- Carries the small gearmotor that swings a safety arm through a link.
- Datum: the face of an upright wall, and a level line on it with two M5 screws at ±15 mm. These screws pass through the wall and also hold the arm's pivot behind it. A second pair, 18 mm higher, holds only the pivot; its 8.5 mm heads bear on the wall's face.
- Motor: axis vertical, 71 mm out from the wall and midway between the screws; mounting face upward, 9 mm above the screw line. It has a 16 mm pilot and two M3 threads on a 26 mm circle, and hangs below its face.
- A crank turns on the motor's shaft, its underside 27 mm above the screw line.
- Load: at the 2.5 N m peak the link pulls 177 N toward or away from the wall, 37 mm above the screw line. Motor 0.27 kg.
- Cleanroom; 400 pieces yearly.

An angle folded from one piece of sheet joins wall and motor. I take 3 mm stainless 304, which needs no coating that could flake.

The plate is 46 mm wide and reaches 90 mm from the wall, 19 mm past the motor's axis. A 16.2 mm hole centres the pilot, with two 3.4 mm holes beside it. Its top lies 12 mm above the screw line, 15 mm below the crank and 1.75 mm below the upper screws' heads.

The 24 mm flange lies flat on the wall. The weakest section runs across the motor's holes, where 23 mm of width remain, 26.5 mm below the link: 177 N × 26.5 mm = 4.7 N m. In 2 mm sheet its modulus of 15.3 mm³ would give about 310 MPa, over the 205 MPa at which 304 yields, and the plate would bend for good at the motor's peak. In 3 mm the modulus is 34.5 mm³ and the stress about 136 MPa. The two screw holes in the flange lie close to the bend and are drilled after folding. A stall test at the full peak must confirm it.

CAD program (CadQuery, mm):

```python
"""Motor bracket.

y points away from the wall and z up. The wall's face lies at y = 249, the screw line at z = 185 and its middle at x = 114.
"""

import cadquery as cq

CLEAR = {3: 3.4, 4: 4.5, 5: 5.5, 6: 6.6, 8: 9, 12: 13.5}
BAY_Y = 245
BRACKET_T = 3
WALL_T = 4
WALL_Y = BAY_Y + WALL_T
GUARD_X = 114
GUARD_MOTOR_Y = 320
PIVOT_SCREWS = (15, (185, 203))
GUARD_MOTOR_H = 194
GEARMOTOR_CIRCLE = 26

PIVOT_HOLES = [(s * PIVOT_SCREWS[0], PIVOT_SCREWS[1][0]) for s in (1, -1)]  # the lower pair holds the motor bracket too

top = GUARD_MOTOR_H + BRACKET_T
bend = 2 * BRACKET_T  # outer radius; the inner one is one thickness

bracket = (
    cq.Workplane("YZ", origin=(GUARD_X, 0, 0))
    .moveTo(GUARD_MOTOR_Y + 19, top)
    .lineTo(WALL_Y + bend, top)
    .tangentArcPoint((WALL_Y, top - bend), relative=False)
    .lineTo(WALL_Y, top - 24)
    .lineTo(WALL_Y + BRACKET_T, top - 24)
    .lineTo(WALL_Y + BRACKET_T, top - bend)
    .tangentArcPoint((WALL_Y + bend, top - BRACKET_T), relative=False)
    .lineTo(GUARD_MOTOR_Y + 19, top - BRACKET_T)
    .close()
    .extrude(23, both=True)
)

# close to the bend, so drilled after folding
bracket = (
    bracket.copyWorkplane(cq.Workplane("XZ", origin=(GUARD_X, WALL_Y, 0)))
    .pushPoints(PIVOT_HOLES)
    .hole(CLEAR[5], BRACKET_T)
)

motor_face = cq.Workplane("XY", origin=(GUARD_X, GUARD_MOTOR_Y, top))
bracket = (
    bracket.copyWorkplane(motor_face)
    .pushPoints([(0, 0)])
    .hole(16.2, BRACKET_T)
    .copyWorkplane(motor_face)
    .pushPoints([(GEARMOTOR_CIRCLE / 2, 0), (-GEARMOTOR_CIRCLE / 2, 0)])
    .hole(CLEAR[3], BRACKET_T)
)

result = bracket
```
